- Purpose: the plate at the rear of a robot's base where the cabinet's cables plug in. It closes the base and carries a small battery board inside.
- Datum: middle of the opening in the base.
- Base: rim 300 x 140 mm, opening 264 x 104; M6 threads at x 0 and ±132, y ±60; a foam gasket lies between.
- Three bulkhead connectors: cut-out 35 x 62, four M4 screws on 32 x 83, 57 mm wide over their locking levers, 34 mm wide behind the plate.
- Board: 64 x 88 mm, four M3 standoffs on 56 x 80.
- Protective earth: one M4 ring terminal, on bare metal.
- The plate comes off when the cells are changed; nuts inside can't be held then.
- Indoors, 300 a year.

Everything here mounts on one flat face, so a 4 mm sheet of S235, cut by laser to the rim's 300 x 140 mm, is enough. Zinc plating protects it and still conducts to earth.

The connectors stand at x −105, −35 and 35. This pitch of 70 mm leaves 13 mm between neighbouring levers. Shifting the row to one side frees the other for the board, whose middle is at x 93. Its edge then clears the last connector's body by about 9 mm, and its far edge stays 7 mm inside the opening.

All small threads are tapped in the plate itself, so no nut has to be held from inside. Four millimetres give M4 nearly six turns and M3 eight. The earth thread sits at x 0, y −40, in the gap between two connectors.

Six plain holes take the M6 screws that press the gasket.

The part in OpenSCAD (millimetres):

```openscad
// Connector plate.

$fn = 96;

CLEAR_M6 = 6.6;
SPOUT_W = 300;
SPOUT_H = 140;
PANEL_SCREWS = [for (v = [-60, 60], u = [-132, 0, 132]) [u, v]];
PANEL_T = 4;
CONNECTOR_U = [-105, -35, 35];  // size 10B bulkhead housings, 57 over their levers
CONNECTOR_CUT = [35, 62];
CONNECTOR_HOLES = [32, 83];
BOARD_U = 93;
BOARD_HOLES = [56, 80];
EARTH_AT = [0, -40];

function grid_of(size) =
    [for (s = [[1, 1], [-1, 1], [-1, -1], [1, -1]]) [s.x * size.x / 2, s.y * size.y / 2]];

CONNECTOR_SCREWS = [for (u = CONNECTOR_U, p = grid_of(CONNECTOR_HOLES)) [u, 0] + p];
STANDOFFS = [for (p = grid_of(BOARD_HOLES)) [BOARD_U, 0] + p];

// A rounded rectangle
module oblong(size, r) {
    offset(r = r)
        square([size.x - 2 * r, size.y - 2 * r], center = true);
}

module rounds(points, d) {
    for (p = points)
        translate(p) circle(d = d);
}

linear_extrude(height = PANEL_T)
    difference() {
        oblong([SPOUT_W, SPOUT_H], 6);

        for (u = CONNECTOR_U)
            translate([u, 0]) oblong(CONNECTOR_CUT, 2);
        rounds(PANEL_SCREWS, CLEAR_M6);

        // Tapped through, at the nominal thread diameter
        rounds(CONNECTOR_SCREWS, 4);
        rounds(STANDOFFS, 3);
        rounds([EARTH_AT], 4);
    }
```
